- Holds the window pane in an oven door and keeps its rubber pads squeezed.
- Datum: centre of the window, and the tops of eight posts on the door.
- Posts: 13 across at the top, tapped M4, at (±124, ±65) and (±65, ±124).
- Pane: 226 square, 12 thick, between two silicone pads. Left free, the stack stands 1 mm above the posts; it must be held level with them.
- The view through the door is 200 square, with 6 mm corners, and must stay so.
- Two round bosses, 27 across at the level of the post tops, stand 138 above and below the centre.
- A sheet cover lies 5 mm above the post tops.
- Vacuum pulls the pane away from this part.
- The door runs hot; allow for 200 °C.
- One per oven, 400 a year.

There are only 5 mm between posts and cover, so this is a flat frame with sunk screws. I use 4.76 mm stainless 304, laser cut, which needs no paint on a hot door. It leaves 0.24 under the cover.

The frame is 264 square with a 200 opening. It overlaps the pane by 13 on every side and just covers the posts, whose outer edges lie at 131. Screwed down on the posts, it stops there: the pads are squeezed by the set 1 mm however hard the screws are driven.

The eight holes are 4.5 with 9 mm countersinks at 90°, so the M4 heads lie flush. The sink is 2.25 deep, which leaves 2.5 of metal under it. Round notches of 16 mm radius in the upper and lower edges clear the bosses by 2.4. They leave 22 mm of frame beside the window.

The model, in OpenSCAD:

```openscad
// Retainer.

$fn = 96;

M4_CLEAR = 4.5;
WINDOW = 200;
WINDOW_R = 6;
RETAINER = 264;
RETAINER_R = 20;
POST_R = 124;
POST_OFF = 65;
POSTS = [for (s = [-1, 1], k = [-1, 1]) each [[s * POST_R, k * POST_OFF], [k * POST_OFF, s * POST_R]]];
BOSS_D = 28;
RETAINER_T = 4.76;
SUNK_D = 9;
YOKE_T = 9.525;
YOKE_HALF = 157;
THRUST_GAP = 1.5;  // between the yoke, which carries the door, and the lugs on the door's two bosses
LUG_T = 15.875;
LUG_Z = YOKE_HALF - YOKE_T - THRUST_GAP - LUG_T / 2;
LUGS = [[0, -LUG_Z], [0, LUG_Z]];
eps = 0.01;

module rounded_square(size, r) {
    offset(r = r) square(size - 2 * r, center = true);
}

// 90 degree countersink, its mouth at z = 0
module countersunk_hole(d, sunk_d, depth) {
    sink = (sunk_d - d) / 2;
    translate([0, 0, -depth - eps]) cylinder(h = depth + 2 * eps, d = d);
    translate([0, 0, -sink]) cylinder(h = sink + eps, d1 = d, d2 = sunk_d + 2 * eps);
}

module retainer() {
    difference() {
        linear_extrude(RETAINER_T)
            difference() {
                rounded_square(RETAINER, RETAINER_R);
                rounded_square(WINDOW, WINDOW_R);
                for (p = LUGS) translate(p) circle(BOSS_D / 2 + 2);
            }
        for (p = POSTS)
            translate([p.x, p.y, RETAINER_T])
                countersunk_hole(M4_CLEAR, SUNK_D, RETAINER_T);
    }
}

retainer();
```
